The cabinet of this machine is two bent shells of 1.5 mm steel with a door gap on each long side. At the bottom they need a piece that ties them together and fastens the cabinet to the deck, yet lets it be lifted off.

Outside, the shells measure 380 × 1030 mm with R30 corners; they are welded to your part. Datum is the lift axis, on the cabinet's width middle and 130 mm forward of its length middle. The deck has M6 threads at x ±175 and y −90, 130 and 350, counted rearward, all reachable through the doors. The door gaps run from y −145 to 405. Behind each, a door frame of 3 mm steel, welded to the shells' inner faces, stands on your part; its lower bar is 25 mm high. The cabinet is lowered over equipment that reaches 162 mm to either side of the axis.

Allow for someone leaning on the top edge with 300 N, about 1 m up. Dry hall; visible parts are white. 200 a year.

A closed ring, laser-cut from one sheet of DC01, sets the plan of both shells before they are welded, so it acts as their jig too.

Its outside is 376.8 × 1026.8 mm, 0.1 mm inside the shells all round, close enough for stitch welds. The ring is 24.9 mm wide. That leaves a 327 mm opening, which passes the equipment with 1.5 mm a side, and room for a screw head, its middle 10.5 mm from the door frame.

Leaning puts 300 N m on the cabinet. Over the 350 mm between the screw rows, that lifts one side with about 860 N. The screws lie in the door gap, so the two end ones take nearly all of it, 430 N each, 55 mm from the nearest shell. Welded to the shells alone, and held flat at both ends of that stretch, the ring would bend with 11.8 N m: about 180 MPa in its 24.9 × 4 mm, and 240 MPa across the screw's hole, where DC01 is only sure to bear 140.

So the door frames are welded to the ring too: a 3 mm fillet, 30 mm long, on the inside, centred on each of the four end screws. It stays 2.5 mm clear of the screw's 10 mm head. The frame then lifts the ring no more than 10.5 mm from the screw. Over 30 mm of ring width, less the hole, that bends a 4 mm sheet at 72 MPa, and the frame's lower bar sees 76 MPa at most; a 2 mm sheet would see about 290 MPa, beyond DC01's yield.

Six 6.6 mm holes take the M6 screws. The powder coat goes on after welding.

CAD program (FreeCAD, mm):

```python
"""Cabinet sill. At each of its four end screws, a 3 mm fillet, 30 long, joins it to the door frame, on the inside."""

import FreeCAD as App
import Part
from FreeCAD import Vector

CLEARANCE = {3: 3.4, 4: 4.5, 5: 5.5, 6: 6.6, 8: 9, 10: 11}
CABINET_W = 380
CABINET_FRONT = -385
CABINET_REAR = 645
CABINET_R = 30
SHEET = 1.5
SILL_T = 4
SILL_W = 25
SILL_SCREWS = [(x * (CABINET_W / 2 - 15), y) for x in (-1, 1) for y in (-90, 130, 350)]  # behind the doors


def cabinet_plan(inset):
    plan = Part.makeBox(
        CABINET_W - 2 * inset,
        CABINET_REAR - CABINET_FRONT - 2 * inset,
        SILL_T,
        Vector(-CABINET_W / 2 + inset, CABINET_FRONT + inset, 0),
    )
    corners = [e for e in plan.Edges if e.BoundBox.ZLength > SILL_T / 2]
    return plan.makeFillet(CABINET_R - inset, corners)


sill = cabinet_plan(SHEET + 0.1).cut(cabinet_plan(SHEET + SILL_W))
for x, y in SILL_SCREWS:
    sill = sill.cut(Part.makeCylinder(CLEARANCE[6] / 2, SILL_T + 2, Vector(x, y, -1)))

result = sill
Part.show(result)
```
